Design the pin that joins a robot's elbow crank to its drive rod. The rod runs on one side of the crank only.

- Crank: 6061-T6 plate, 6 mm thick, yield 276 MPa, ending in a round eye 18 mm across that can be bored to suit.
- Rod's bearing: a spherical plain bearing, 6 mm bore, inner ring 6 mm wide. It starts 0.5 mm from the crank's face and must not rub on it. A washer 0.5 mm thick lies outside it.
- Standard circlips for 6 mm shafts are in stock.
- Load across the pin at the bearing's middle: 450 N in use, 1.02 kN at rated torque, 1.54 kN when the motor stalls with the arm folded. It can reverse.
- The pin must not work loose or rock.
- Indoors, without grease. 300 a year.

The bearing fixes the journal at 6 mm, so the material has to carry the load. At 1.54 kN, 3 mm from the collar, the bending stress is 1,540 x 3 / 21 = 220 MPa, perhaps double that at the sharp step. I turn the pin from 42CrMo4 bar bought quenched and tempered, with a yield of about 750 MPa, and nickel plate it against rust.

In the crank, 6 mm would be far too thin for soft aluminium. The body is 13.02 mm, pressed from behind through a 13 mm seat, which leaves 2.5 mm of eye round it. I ask the crank's designer to bore this seat right through the 6 mm plate, with its lead-in on the face away from the rod. After the lead-ins, 5.2 mm of the body bears, and the load acts 6.5 mm from the middle of that. The peak pressure, at the seat's end toward the rod, is about 163 MPa at rated torque. In a stall it is 1,540 / (13 x 5.2) x (1 + 6 x 6.5 / 5.2) x 4/π = about 247 MPa, a tenth below yield. A 12 mm body in a blind seat 5 mm deep would bring it to about 370, a third above yield. The seat might then bruise, and a load that reverses would rock the pin.

A 15 mm head, 1.5 mm thick, lies against the back of the crank and keeps the pin from creeping toward the rod. The other way the press holds it, with about 600 N at a friction of 0.1, and the rod's load acts only across the pin. An 8 mm collar, 0.5 mm high, holds the bearing off the crank. A groove takes the circlip outside the washer.

The model, in OpenSCAD:

```openscad
// Drive pin. Its thick body is pressed through the crank from behind, up to its head. z = 0 is the crank's face away from the rod, and +z points to the rod.

$fn = 96;

LEAD = 0.4;  // lead-in chamfers
SLIP = 0.02;  // play of the 6 mm journal
PRESS = 0.02;  // grip of the body in its seat
GAP = 0.5;  // between links that pass each other
ROD_BEARING = [6, 13, 5, 8.2];  // 686-2RS, in the arm's other rods; it has the same bore
DRIVE_BEARING = [6, 14, 6, 4];  // bore, outside, inner ring's width, outer ring's width
LINK_T = 6;
PIN_WASHER_T = 0.5;
PIN_D = ROD_BEARING[0];
PIN_END = 1.2;
PIN_COLLAR_D = 8;
GROOVE_D = 5.7;
GROOVE_W = 0.9;
CRANK_SEAT_D = 13;  // right through the crank: a blind seat of 12 mm may bruise in a stall
PIN_HEAD_D = 15;
PIN_HEAD_T = 1.5;

PIN_R = (PIN_D - SLIP) / 2;
PIN_COLLAR_R = PIN_COLLAR_D / 2;
DRIVE_PIN_SPAN = LINK_T + GAP + DRIVE_BEARING[2] + PIN_WASHER_T;

// The (radius, z) points of a pin's end, from its circlip groove at this z out to the tip.
function clip_end(z, radius = PIN_R) = [
    [radius, z],
    [GROOVE_D / 2, z],
    [GROOVE_D / 2, z + GROOVE_W],
    [radius, z + GROOVE_W],
    [radius, z + GROOVE_W + PIN_END - LEAD],
    [radius - LEAD, z + GROOVE_W + PIN_END],
    [0, z + GROOVE_W + PIN_END]
];

// Has these (radius, z) steps, and a circlip groove beyond its span.
module pin(span, steps) {
    rotate_extrude()
        polygon(concat(steps, clip_end(span)));
}

s = (CRANK_SEAT_D + PRESS) / 2;
head = PIN_HEAD_D / 2;

pin(DRIVE_PIN_SPAN, [
    [0, -PIN_HEAD_T],
    [head - LEAD, -PIN_HEAD_T],
    [head, LEAD - PIN_HEAD_T],
    [head, 0],
    [s, 0],
    [s, LINK_T - LEAD],
    [s - LEAD, LINK_T],
    [PIN_COLLAR_R, LINK_T],
    [PIN_COLLAR_R, LINK_T + GAP],
    [PIN_R, LINK_T + GAP]
]);
```
